The outer half of a mower's driven wheel joins hub and tyre; 4,000 are needed a year. Measured outward from the wheel's mid-plane, the metal hub's flange seats at 2 mm, with a 20 mm pilot and four M4 screws on a 32 mm circle. The solid tyre sits on a 262 mm diameter, and its web is pinched by an edge at 3 mm. The inner half of the wheel offers eight screw bosses on a 108 mm radius, which end at 23.5 mm. A push-on cap closes the middle: its O-ring needs a 43 mm bore, and its rim rests at 28 mm. The wheel bears 70 N, and 53 N sideways across a slope, takes 20 N m at peak, and runs in wet grass and soil.

Torque enters on a small circle: 20 N m over four screws at 16 mm radius is 313 N each. Glass-filled PA6 carries that at the screws and stays stiff in a 3 mm wall; injection moulding gives the whole shape in one shot.

The section is a dish. From the tyre seat the wall turns in at the outer face, 30 mm out, drops to 14 mm behind the mid-plane, and then rises as a cone to the hub. The cone stiffens the middle against side loads better than a flat disc would.

Eight ribs of 1.8 mm stand behind the outer ring, midway between the screws. The screws' heads sink into 9 mm pockets, so that they do not catch on edging. A collar round the hub forms the cap's 43 mm bore. The gate is on the back of the dish, away from the tyre.

The model, in FreeCAD:

```python
"""Rear rim."""

import math

import FreeCAD as App
import Part
from FreeCAD import Vector

PIN_DRAFT = 0.6  # bosses, ribs and bores
WALL = 3.0  # of the tyre seat and the flat parts; the dish's steep side is 3.4, its cone 2.8
COVE = WALL / 2
SMALL_COVE = 1.0
BIG_CLEAR = 4.6
TOWER_BORE = 9.0
TYRE_SEAT_R = 131.0
TYRE_WEB = 6.0
WHEEL_FACE = 30.0
WHEEL_SCREWS, WHEEL_SCREW_R = 8, 108.0
DISH_R, DISH_FLOOR = 95.0, -14.0
HUB_SEAT = 2.0
HUB_PILOT = 20.0
HUB_PCD = 32.0
CAP_BORE = 43.0
CAP_TOP = 38.0


def tan(degrees):
    return math.tan(math.radians(degrees))


def polar(radius, degrees, z):
    angle = math.radians(degrees)
    return Vector(radius * math.cos(angle), radius * math.sin(angle), z)


def boss(at, d, length):
    """A drafted boss of diameter d at its free end, from where it runs up to its root."""
    return Part.makeCone(d / 2, d / 2 + length * tan(PIN_DRAFT), length, at)


def rib(r0, r1, z0, z1, thick):
    """A drafted rib along x between two radii, thick at its root z0."""
    rings = []
    for z, off in ((z0, 0), (z1, abs(z1 - z0) * tan(PIN_DRAFT))):
        x0, x1, y = r0 + off, r1 - off, thick / 2 - off
        rings.append(Part.makePolygon([Vector(x0, -y, z), Vector(x1, -y, z), Vector(x1, y, z), Vector(x0, y, z), Vector(x0, -y, z)]))
    return Part.makeLoft(rings, True, True)


def rounded_face(corners):
    """A face in the XZ plane from corners (x, z, fillet radius)."""
    points = [Vector(x, 0, z) for x, z, _ in corners]
    starts, ends, arcs = [], [], []
    for k, (_, _, radius) in enumerate(corners):
        p = points[k]
        if not radius:
            starts.append(p)
            ends.append(p)
            arcs.append(None)
            continue
        u = (points[k - 1] - p).normalize()
        v = (points[(k + 1) % len(points)] - p).normalize()
        half = u.getAngle(v) / 2
        start, end = p + u * (radius / math.tan(half)), p + v * (radius / math.tan(half))
        middle = p + (u + v).normalize() * (radius / math.sin(half) - radius)
        starts.append(start)
        ends.append(end)
        arcs.append(Part.Arc(start, middle, end).toShape())
    edges = []
    for k in range(len(points)):
        edges.append(Part.LineSegment(ends[k - 1], starts[k]).toShape())
        if arcs[k]:
            edges.append(arcs[k])
    return Part.Face(Part.Wire(edges))


def rim_face(inset=0.0):
    """The rear rim's section as seen from outside, or with inset from the room behind it, as far as the hub."""
    return [(TYRE_SEAT_R - inset, TYRE_WEB / 2), (TYRE_SEAT_R - 0.3 - inset, WHEEL_FACE - inset), (DISH_R + inset, WHEEL_FACE - inset), (DISH_R - 6 + inset, DISH_FLOOR - inset),
            (DISH_R - 16, DISH_FLOOR - inset), (CAP_BORE / 2 + 4, HUB_SEAT + WALL - inset)]


floor = HUB_SEAT + WALL
cap_seat = CAP_TOP - 10
flare = (cap_seat - floor) * tan(PIN_DRAFT)

outside = [(x, z, r) for (x, z), r in zip(rim_face(), (0, 3, 3, COVE, 0, 0))]
inside = [(x, z, r) for (x, z), r in zip(rim_face(WALL), (0, COVE, COVE, COVE + WALL, 0, 0))]
hub = [
    ((CAP_BORE + 5) / 2 + flare, floor, SMALL_COVE),
    ((CAP_BORE + 5) / 2, cap_seat, 0),
    (CAP_BORE / 2, cap_seat, 0),
    (CAP_BORE / 2 - flare, floor, SMALL_COVE),
    (HUB_PILOT / 2 + 0.1, floor, 0),
    (HUB_PILOT / 2 + 0.1, HUB_SEAT, 0),
]
section = rounded_face(outside + hub + inside[::-1])
rim = section.revolve(Vector(0, 0, 0), Vector(0, 0, 1), 360)

added, removed = [], []
wheel_rib = rib(DISH_R + 0.5, TYRE_SEAT_R - 1.5, WHEEL_FACE - 2, 14, 1.8)
for k in range(WHEEL_SCREWS):
    angle = k * 360 / WHEEL_SCREWS
    added.append(boss(polar(WHEEL_SCREW_R, angle + 22.5, WHEEL_FACE - 6.5), 13, 5))
    removed.append(boss(polar(WHEEL_SCREW_R, angle + 22.5, WHEEL_FACE - 3.5), TOWER_BORE, 4))
    removed.append(Part.makeCylinder(BIG_CLEAR / 2, 7, polar(WHEEL_SCREW_R, angle + 22.5, WHEEL_FACE - 7)))
    added.append(wheel_rib.rotated(Vector(0, 0, 0), Vector(0, 0, 1), angle))
for k in range(4):
    removed.append(Part.makeCylinder(2.25, WALL, polar(HUB_PCD / 2, k * 90, HUB_SEAT)))

rim = rim.multiFuse(added).removeSplitter()
result = rim.cut(removed).removeSplitter()
Part.show(result)
```
